A carriage runs left and right along a linear module, and a cable conduit follows it from behind. This part holds the conduit's moving end.

Datum: the front one of two M4 threads in the carriage's upright right end face. Distances run rearward and up.
- The second thread is 22 mm behind the first, at the same height.
- The module's top lies 6.5 mm below the threads and reaches back to 84 mm. The part passes over it and mustn't touch.
- A second module stands upright in front of the carriage. Its back is 14 mm in front of the datum, and it reaches 8 mm further right than the end face.
- The conduit's gland has an M20 thread and points to the right. Its axis is 108 mm back and 9.5 mm up. Its nut is 24 mm across flats.
- The conduit pulls with up to 10 N in any direction at every stroke, acting as far as 80 mm to the right of the gland.
- Dry indoor air; 200 pieces a year.

Both the threads and the gland face right, so the whole part can be flat. I laser-cut it from 4 mm mild steel and zinc plate it; no bend is needed.

An arm 14 mm high runs back over the module, with its lower edge 1.5 mm clear of it. The head behind is 36 x 29 mm round a 20.5 mm hole, enough for the nut's 27.7 mm corners.

The M4 screws have 0.5 mm of play in their 4.5 mm holes, only 22 mm apart. Fitted askew, the arm could dip 1.7 mm at the module's rear edge and touch it, so lay a 1 mm strip between them there while the screws are tightened.

The worst pull is level and acts 117 mm from the rear screw hole, across the thin direction. At that hole 9.5 mm of height is left: 10 N x 117 mm / (9.5 x 4² / 6) = 46 MPa. That is low enough for endless strokes.

The model, in CadQuery:

```python
"""Conduit bracket. It reaches from the carriage's right end face back over the module and holds the conduit's moving end.
That face is x = 0; y runs rearward and z up, and the front thread lies at y = 304, z = 497.5."""

import cadquery as cq

CLEAR = {3: 3.4, 4: 4.5, 5: 5.5, 6: 6.6, 10: 11}
GANTRY_Y = 343
POST_D = 90
BRACKET_T = 4
MODULE_W = 92
WING_Y = 52.5
SADDLE_TOP = 98
X_Z = 445
X_BACK = GANTRY_Y + POST_D / 2
Z_BACK = X_BACK - SADDLE_TOP
GLAND_THREAD = 20
LOOP_Y = 412
LOOP_Z = 507
LOOP_SCREW_HS = (62, 84)

EDGE = MODULE_W / 2

low = X_Z + EDGE + 1.5
outline = [
    (Z_BACK + 6, low),
    (LOOP_Y + 18, low),
    (LOOP_Y + 18, 2 * LOOP_Z - low),
    (LOOP_Y - 18, 2 * LOOP_Z - low),
    (LOOP_Y - 18, low + 14),
    (Z_BACK + 6, low + 14),
]
holes = (
    cq.Workplane("YZ")
    .pushPoints([(X_BACK - h, X_Z + WING_Y) for h in LOOP_SCREW_HS])
    .circle(CLEAR[4] / 2)
    .pushPoints([(LOOP_Y, LOOP_Z)])
    .circle((GLAND_THREAD + 0.5) / 2)
    .extrude(BRACKET_T)
)
bracket = (
    cq.Workplane("YZ")
    .polyline(outline)
    .close()
    .extrude(BRACKET_T)
    .edges("|X")
    .fillet(3)
    .cut(holes)
)

result = bracket
```
